- Carries the control electronics of a medical machine behind a removable side door.
- Sixteen book-shaped modules, each 60 wide, 220 high overall and up to 140 deep, held by two M5 screws 206 apart. Together 21 kg. Amplifiers, contactors and power supply run on 400 V, the rest on 24 V.
- One circuit board on four M3 spacers, 90 × 60 apart.
- Datum: floor, middle of the stand's back; x forward, y toward the door.
- Support: steel column face at y = 350, with M5 spacers 15 long at x = 40 and 170, z = 355 and 1,645.
- Room: x = 5 to 340; z = 310 to 1,690 between cover ribs; door inside at y = 533.
- Cables plug in above and below every module.
- Earth: M5 screw on the column's foot, at x = 290, y = 360, z = 38. The column is painted.
- No fan; air rises through the stand. 60 a year.

Everything should be reachable from the open door, so all modules sit on one flat plate in four columns and four rows. A 72 mm pitch leaves 12 mm for air between them. The 260 mm row pitch leaves room for plugs and cable bends.

The plate is 310 × 1,320 mm. At 5 mm thick its face lies at y = 370, and the deepest module ends at 510, inside the door.

Aluminium 5052 weighs about 5.5 kg at this size and needs no paint indoors. Five millimetres also lets the M5 module screws thread straight into the plate, 32 of them, with no nuts behind. The 15 mm spacers leave room for the screw tips.

Four spacers alone, 1,290 mm apart in height, hold this plate too softly: a push of 50 N at mid-height bends it about 10 mm. So it has two more 5.5 mm holes at x = 40 and 170, z = 1,110, between two module rows. The column's designer is asked for two more M5 spacers there, 15 mm long like the others. The longest span is then 755 mm. With a stiffness of 70,000 × 310 × 5³ / 12 = 2.26 × 10⁸ N mm², the same push bends it 50 × 755³ / (48 × 2.26 × 10⁸), or about 2 mm.

The outline is laser-cut with 8 mm corners, and the holes are drilled and tapped in a jig. The board sits low, at z = 480, beneath the modules, where its own cables stay out of the rows.

The plate carries 400 V modules, and spacers on a painted column are no sure path to earth. So it has an earth point of its own: a tapped M5 hole at x = 290, z = 380, for a ring terminal with a toothed washer. An earth lead as thick as the mains conductors runs from there, round the lower cover rib, to the screw on the column's foot.

CAD program (build123d, mm):

```python
"""Electrics panel."""

from collections import namedtuple
from dataclasses import dataclass, replace
from math import radians, tan
from build123d import *

CUT = Mode.SUBTRACT
Via = namedtuple("Via", "u v")  # in an outline: a point that an arc passes through
PITCH = {3: 0.5, 4: 0.7, 5: 0.8, 6: 1, 8: 1.25, 10: 1.5, 12: 1.75, 16: 2}  # ISO 261
CLEARANCE = {3: 3.4, 4: 4.5, 5: 5.5, 6: 6.6, 8: 9, 10: 11, 12: 13.5, 16: 17.5}  # ISO 273
COUNTERBORE = {4: 8.5, 5: 9.5, 6: 11, 8: 15, 10: 18, 12: 20, 16: 26}
UPRIGHT_W = 100
UPRIGHT_Y = 300
PANEL_X, PANEL_Z, PANEL_T, MODULE, MODULE_PITCH = (15, 325), (340, 1660), 5, (60, 140, 190), (72, 260)
BOARD_HOLES = (90, 60)
BOARD_RISE = 10
COLUMN_SIDE = UPRIGHT_Y + UPRIGHT_W / 2
PLANES = {"x": Plane.YZ, "y": Plane.XZ, "z": Plane.XY}
WAYS = {"+x": (1, 0, 0), "-x": (-1, 0, 0), "+y": (0, 1, 0), "-y": (0, -1, 0), "+z": (0, 0, 1), "-z": (0, 0, -1)}


def about(size, middle=0):
    return (middle - size / 2, middle + size / 2)


def mid(span):
    return sum(span) / 2


def grid(us, vs):
    return [(u, v) for u in us for v in vs]


def rect(us, vs, r=0):
    return [(u, v, r) if r else (u, v) for u, v in ((us[0], vs[0]), (us[1], vs[0]), (us[1], vs[1]), (us[0], vs[1]))]


def level(axis, at):
    return PLANES[axis].offset(-at if axis == "y" else at)


def seat(way, at, spot=(0, 0), along=None):
    """A place on a face that looks that way."""
    plane = level(way[1], at)
    return Plane(plane.from_local_coords(spot), x_dir=WAYS[along] if along else plane.x_dir, z_dir=WAYS[way]).location


def outline(points, inset=0):
    """A sketch through corners (u, v) or (u, v, radius)."""
    with BuildSketch() as sketch:
        with BuildLine():
            for a, b, c in zip(points, points[1:] + points[:1], points[2:] + points[:2]):
                if isinstance(b, Via):
                    ThreePointArc(a[:2], tuple(b), c[:2])
                elif not isinstance(a, Via):
                    Line(a[:2], b[:2])
        make_face()
        for corner in points:
            if len(corner) == 3:
                fillet(sketch.vertices().sort_by_distance((*corner[:2], 0))[0], corner[2])
        if inset:
            offset(amount=-inset, kind=Kind.INTERSECTION)
    return sketch.sketch


def pad(axis, span, points, mode=Mode.ADD, inset=0):
    extrude(level(axis, min(span)) * outline(points, inset), amount=abs(span[1] - span[0]), dir=WAYS["+" + axis], mode=mode)


def pins(places, d, span, mode=Mode.ADD):
    with Locations(*[place * Pos(0, 0, mid(span)) for place in places]):
        Cylinder(d / 2, abs(span[1] - span[0]), mode=mode)


def turned(points, mode=Mode.ADD):
    """Revolves corners (r, z) about z."""
    revolve(Plane.XZ * outline(points), Axis.Z, mode=mode)


@dataclass(frozen=True)
class Screws:
    """A pattern of equal screws. A seat lies under a head; the thread begins grip below it."""

    d: int
    length: int
    grip: float
    seats: list
    head: str = "Cap"

    def moved(self, *places):
        return replace(self, seats=[place * own for place in places for own in self.seats])


def screws(d, length, grip, way, at, spots, head="Cap"):
    return Screws(d, length, grip, [seat(way, at, spot) for spot in spots], head)


def clear(*patterns, sunk=0):
    for pattern in patterns:
        pins(pattern.seats, CLEARANCE[pattern.d], (-pattern.grip - 1, 1), CUT)
        if sunk:
            pins(pattern.seats, COUNTERBORE[pattern.d], (0, sunk), CUT)


def tap(*patterns):
    for pattern in patterns:
        r, pitch = pattern.d / 2, PITCH[pattern.d]
        core, start, thread = r - pitch / 2, 1 - pattern.grip, -pattern.length - 2 * pitch
        floor = thread - 2 * pitch
        with BuildPart(mode=Mode.PRIVATE) as hole:
            turned([(0, start), (r, start), (r, thread), (core, thread), (core, floor), (0, floor - core / tan(radians(59)))])
        with Locations(*pattern.seats):
            add(hole.part, mode=CUT)


BOARD_SPOTS = grid(*map(about, BOARD_HOLES))
BOARD_STUDS = screws(3, 5, 0, "+z", -BOARD_RISE, BOARD_SPOTS)
PANEL_Y, PANEL_SPOTS = COLUMN_SIDE + 15 + PANEL_T, grid((40, 170), (PANEL_Z[0] + 15, PANEL_Z[1] - 160 - 1.5 * MODULE_PITCH[1], PANEL_Z[1] - 15))  # the middle pair lies between two module rows
PANEL_SCREWS = screws(5, 12, PANEL_T, "+y", PANEL_Y, PANEL_SPOTS)
MODULES = [seat("+y", PANEL_Y, (mid(PANEL_X) + (k % 4 - 1.5) * MODULE_PITCH[0], PANEL_Z[1] - 160 - k // 4 * MODULE_PITCH[1])) for k in range(16)]
MODULE_SCREWS = screws(5, 12, 3, "+z", 3, [(0, y) for y in about(MODULE[2] + 16)])
STOP_BOARD = seat("+y", PANEL_Y + BOARD_RISE, (262, 480))
EARTH_SCREW = screws(5, 10, 2, "+z", 2, [(0, 0)])  # on a ring terminal with a toothed washer
PANEL_EARTH = seat("+y", PANEL_Y, (290, 380))

with BuildPart() as part:
    pad("y", (PANEL_Y - PANEL_T, PANEL_Y), rect(PANEL_X, PANEL_Z, 8))
    clear(PANEL_SCREWS)
    tap(MODULE_SCREWS.moved(*MODULES), BOARD_STUDS.moved(STOP_BOARD), EARTH_SCREW.moved(PANEL_EARTH))

result = part.part
```
